Please design the front cover of the box under our bench machine. It hides a conveyor and wiring, and the operator takes it off by hand.

Measure from the right end of the box, leftwards, and up from the bench. The cover fits between 18 and 73 mm high. Its back lies on two blocks with M5 threads, 45 and 228 mm from the right and 53 mm up; hand screws go into them. The front is straight for 244 mm. From there to 420 mm the box floor's edge falls back by 24 mm, and the cover should follow in a smooth bow and hide the corner.

Pairs of sensor leads, up to 4 mm thick, pass through it 6 and 142 mm from the right, between 59 and 67 mm up. They stay connected when it comes off. Their amplifiers hang 2.5 mm in front of the cover and reach down to 57 mm. The operator wants to see the conveyor 275 mm from the right, 57 mm up. It gets wet wiping and knocks. Make 40 a year.

A cover that is wiped wet and handled daily suits bare stainless, so it is 1.5 mm 304 sheet, laser-cut and passivated. It is 52.5 mm high, from 20 to 72.5 mm over the bench, so it slips in under the plate.

The first 244 mm stay flat on the blocks. The left end is rolled to a radius of 780 mm and runs 2 mm past the box. At 420 mm it has fallen back 20 mm against the floor's 24 mm, so it stays in front of the edge.

Two 5.5 mm holes take the hand screws. The leads pass through slots that are open at the top, so the cover drops away from them with nothing unplugged. After 15.5 mm it passes under the amplifiers, and it has 20 mm down to the bench. The left slot is 6 mm wide. The right one is 9 mm wide and runs out to the cover's end, as a 6 mm slot would leave a tongue only 3 mm wide there, and about 20 N at its tip would bend it for good. A slot of 36 by 4 mm gives the view of the conveyor. There are no other round holes, as they would let wiping water in to the wiring.

Square corners and laser-cut edges can cut a hand or a lead. So the corners are rounded to 2 mm, and every edge is deburred, the slots' too, before the cover is passivated.

CAD program (FreeCAD, mm):

```python
"""Fascia. X runs to the right, and the box's right end is at x = 102; Y runs to the back, Z up from the bench."""

import math
import FreeCAD as App
import Part
from FreeCAD import Vector

SHEET = 1.52
BASE_TOP = 85
BASE_T = 12
BASE_UNDER = BASE_TOP - BASE_T
BOX_LEFT = -326
BOX_RIGHT = 102
FOOT_H = 18
FASCIA_Y, FASCIA_Z, FASCIA_BOW_X, FASCIA_R = 15, (FOOT_H + 2, BASE_UNDER - 0.5), -142, 780
KNOB_Z, KNOBS_X = 53, (-126, 57)
AMPLIFIERS_X = (-26, 110)
AFT = Vector(0, 1, 0)
UP = Vector(0, 0, 1)


def about(middle, size):
    return middle - size / 2, middle + size / 2


def on_bow(angle, depth, z):
    """The place at this angle to the left of the bow's apex, this deep in the sheet."""
    radius = FASCIA_R - depth
    return Vector(FASCIA_BOW_X - radius * math.sin(angle), FASCIA_Y + FASCIA_R - radius * math.cos(angle), z)


def opening(*turns):
    """The cutter through the flat sheet; a turn is a corner [(x, z)] or an arc through three places."""
    turns = [[Vector(x, FASCIA_Y - 1, z) for x, z in turn] for turn in turns]
    edges = []
    for turn, following in zip(turns, turns[1:] + turns[:1]):
        if len(turn) == 3:
            edges.append(Part.Arc(*turn).toShape())
        edges.append(Part.makeLine(turn[-1], following[0]))
    return Part.Face(Part.Wire(edges)).extrude(AFT * 4)


slots = [about(AMPLIFIERS_X[0] - 14, 6), (AMPLIFIERS_X[1] - 17, BOX_RIGHT + 4)]  # the right one runs out at the end, as a tongue there would bend
slot_z = BASE_UNDER - 15
end = math.asin((FASCIA_BOW_X - BOX_LEFT + 2) / FASCIA_R)

corners = [Vector(x, FASCIA_Y + SHEET / 2, z) for x, z in [(x, FASCIA_Z[1]) for x in (*slots[0], slots[1][0])] + [(BOX_RIGHT, slot_z), (BOX_RIGHT, FASCIA_Z[0])]]
corners += [on_bow(end, SHEET / 2, z) for z in FASCIA_Z]

# the sheet seen from above, bowed to the left of the apex and flat to the right
bottom = FASCIA_Z[0]
outer = [on_bow(a, 0, bottom) for a in (0, end / 2, end)]
inner = [on_bow(a, SHEET, bottom) for a in (end, end / 2, 0)]
back_right = Vector(BOX_RIGHT, FASCIA_Y + SHEET, bottom)
front_right = Vector(BOX_RIGHT, FASCIA_Y, bottom)
profile = Part.Wire([
    Part.Arc(*outer).toShape(),
    Part.makeLine(outer[-1], inner[0]),
    Part.Arc(*inner).toShape(),
    Part.makeLine(inner[-1], back_right),
    Part.makeLine(back_right, front_right),
    Part.makeLine(front_right, outer[0]),
])
fascia = Part.Face(profile).extrude(UP * (FASCIA_Z[1] - FASCIA_Z[0]))

for x in KNOBS_X:
    fascia = fascia.cut(Part.makeCylinder(5.5 / 2, SHEET + 2, Vector(x, FASCIA_Y - 1, KNOB_Z), AFT))

# open to the top, so that the fascia comes off the amplifiers' leads
left, right = slots[0]
fascia = fascia.cut(opening(
    [(left, slot_z + 3), (left + 3, slot_z), (right, slot_z + 3)],
    [(right, BASE_TOP)],
    [(left, BASE_TOP)],
))
left, right = slots[1]
bend = 3 - 3 * math.sqrt(0.5)
fascia = fascia.cut(opening(
    [(left, slot_z + 3), (left + bend, slot_z + bend), (left + 3, slot_z)],
    [(right, slot_z)],
    [(right, BASE_TOP)],
    [(left, BASE_TOP)],
))

# sight slot on the conveyor, drawn at the bow's apex and swung round to x = -173
x, z = FASCIA_BOW_X, 57
sight = opening(
    [(x + 16, z - 2), (x + 18, z), (x + 16, z + 2)],
    [(x - 16, z + 2), (x - 18, z), (x - 16, z - 2)],
)
swing = math.degrees(math.asin((FASCIA_BOW_X + 173) / FASCIA_R))
fascia = fascia.cut(sight.rotated(Vector(FASCIA_BOW_X, FASCIA_Y + FASCIA_R, 0), UP, -swing))

# for the hands; every edge is deburred too
edges = [e for e in fascia.Edges if any(e.CenterOfMass.distanceToPoint(c) < 0.01 for c in corners)]
result = fascia.makeFillet(2, edges)
Part.show(result)
```
